In a 16 A breaker, the upper wire terminal and the root of the heat-sensitive trip strip are joined by one conductor, and this is it. It must also let us tilt the strip slightly to calibrate it, and the setting must not drift as the plastic case ages.

Datums: the terminal face on which the wire lies, and the strip's top face at its root.
- Wire: up to 7.9 mm, coming from above, clamped 14.1 above the strip with about 2,500 N. The clamp is 9 mm wide inside.
- Strip: 6 wide; its root lies 17.0 to 19.9 behind the face and is brazed on from below.
- Case: two ribs to rest on, 4.75 above the strip, at 1.5 to 3 and 10 to 11.5 behind.
- Setting screw: M2 x 6, reached from above, 14 behind.
- Behind the face: wall at 22.6, ceiling 8.2 above.

We build 1,500,000 a year.

The calibration decides the form. If the screw sat in the case, plastic would bear the setting. So the terminal plate runs on rearward as a strap, turns down and comes back as a hairpin, with the strip brazed under its lower arm. The screw sits in the upper arm and presses on the lower: copper holds both sides.

Were the hairpin formed with its arms parallel, the screw would only just touch the lower one, and since a screw can't pull, it could tilt the strip down but never up. So the lower arm is bent 1.5 degrees further closed, which lifts it by 0.2 mm at the screw. The screw holds the hairpin open, with the strip level, and sets the strip both ways.

A copper strip, 8 x 1.2 mm, makes it all and fits the clamp. At the screw's hole 8.3 mm² remain: 1.9 A/mm² at 16 A. Bends have a 1.2 mm inside radius, which leaves 2.7 mm for the braze.

Beyond the braze the lower arm runs on as a 4.5 mm finger for the screw. It rises at 8 degrees to the arm, to stand clear of the strip as that bends.

A 1.2 mm strap holds only three threads, so a collar drawn up by 0.9 makes it five. Three coined grooves bite the wire. Silver plating finishes the stamped piece.

CAD program (FreeCAD, mm):

```python
"""Bimetal support. The upper terminal plate runs on as a hairpin that the calibration screw spreads, so no plastic bears the setting

X runs forward and Y up. The terminal face lies at X = 24, the strip's top face at Y = 22.6, and the middle of the width at Z = 0.
The hairpin is drawn free, before the screw spreads it and brings the strip level.
"""

import math
import FreeCAD as App
import Part
from FreeCAD import Vector

SCREW_Y = 36.7
MOUTH_X = (16, 24)
SERRATION_L, SERRATION_W, SERRATION_H, SERRATIONS_Y = 6, 0.5, 0.2, [SCREW_Y + 2.4 * k for k in (-1, 0, 1)]
PLATE_X = MOUTH_X[1]
PLATE_T = 1.2
PLATE_W = 8
PLATE_END = 40.4
BIMETAL_X = (4.1, 35.5)
BIMETAL_Y = 22.6
BIMETAL_LAP = 2.9
SUPPORT_Y = 28
SUPPORT_BACK = 2.3
FINGER_L = 4.5
FINGER_RISE = 8
SPREAD = 1.5  # degrees by which the set screw holds the hairpin open, so that it sets both ways
SET_X = 10
SET_D = 2
COLLAR_H = 0.9


def polar(radius, angle):
    return Vector(radius * math.cos(math.radians(angle)), radius * math.sin(math.radians(angle)), 0)


ARM_ROOT = Vector(SUPPORT_BACK, BIMETAL_Y + PLATE_T / 2, 0)
LAP_END = ARM_ROOT + polar(BIMETAL_X[0] + BIMETAL_LAP - SUPPORT_BACK, SPREAD)
SUPPORT_LINE = [Vector(PLATE_X + PLATE_T / 2, PLATE_END, 0), Vector(PLATE_X + PLATE_T / 2, SUPPORT_Y, 0),
                Vector(SUPPORT_BACK, SUPPORT_Y, 0), ARM_ROOT,
                LAP_END, LAP_END + polar(FINGER_L, FINGER_RISE + SPREAD)]


def left(direction):
    """The unit vector square to a direction, on its left."""
    return Vector(-direction.y, direction.x, 0).normalize()


def band(line, thickness, radius=None):
    """The edge view of a bent strip; the inside radius is one thickness unless given."""
    half = thickness / 2
    bend = (radius or thickness) + half
    edges = []
    # out along one side of the strip and back along the other
    for path in (line, line[::-1]):
        start = path[0] + left(path[1] - path[0]) * half
        for before, corner, after in zip(path, path[1:], path[2:]):
            u = (corner - before).normalize()
            v = (after - corner).normalize()
            turn = math.copysign(1, u.cross(v).z)
            centre = corner + (v - u).normalize() * (bend / math.cos(u.getAngle(v) / 2))
            first, middle, last = [centre + left(d) * (half - turn * bend) for d in (u, u + v, v)]
            edges.append(Part.makeLine(start, first))
            edges.append(Part.Arc(first, middle, last).toShape())
            start = last
        across = left(path[-1] - path[-2]) * half
        edges.append(Part.makeLine(start, path[-1] + across))
        edges.append(Part.makeLine(path[-1] + across, path[-1] - across))
    return Part.Face(Part.Wire(edges))


def serrations(end):
    """Grooves coined across a terminal plate bite the wire; its edges meet the shut cage's corners, so no strand escapes"""
    return [Part.makeBox(SERRATION_H, SERRATION_W, SERRATION_L,
                         Vector(PLATE_X, end * y - SERRATION_W / 2, -SERRATION_L / 2))
            for y in SERRATIONS_Y]


support = band(SUPPORT_LINE, PLATE_T).translated(Vector(0, 0, -PLATE_W / 2)).extrude(Vector(0, 0, PLATE_W))

# extruded collar
collar_base = Vector(SET_X, SUPPORT_Y - PLATE_T / 2, 0)
collar = Part.makeCylinder((SET_D + PLATE_T) / 2, PLATE_T + COLLAR_H, collar_base, Vector(0, 1, 0))
bore = Part.makeCylinder(SET_D / 2, PLATE_T + COLLAR_H, collar_base, Vector(0, 1, 0))
support = support.fuse(collar).removeSplitter().cut(bore)

support = support.cut(serrations(1)).removeSplitter()

result = support
Part.show(result)
```
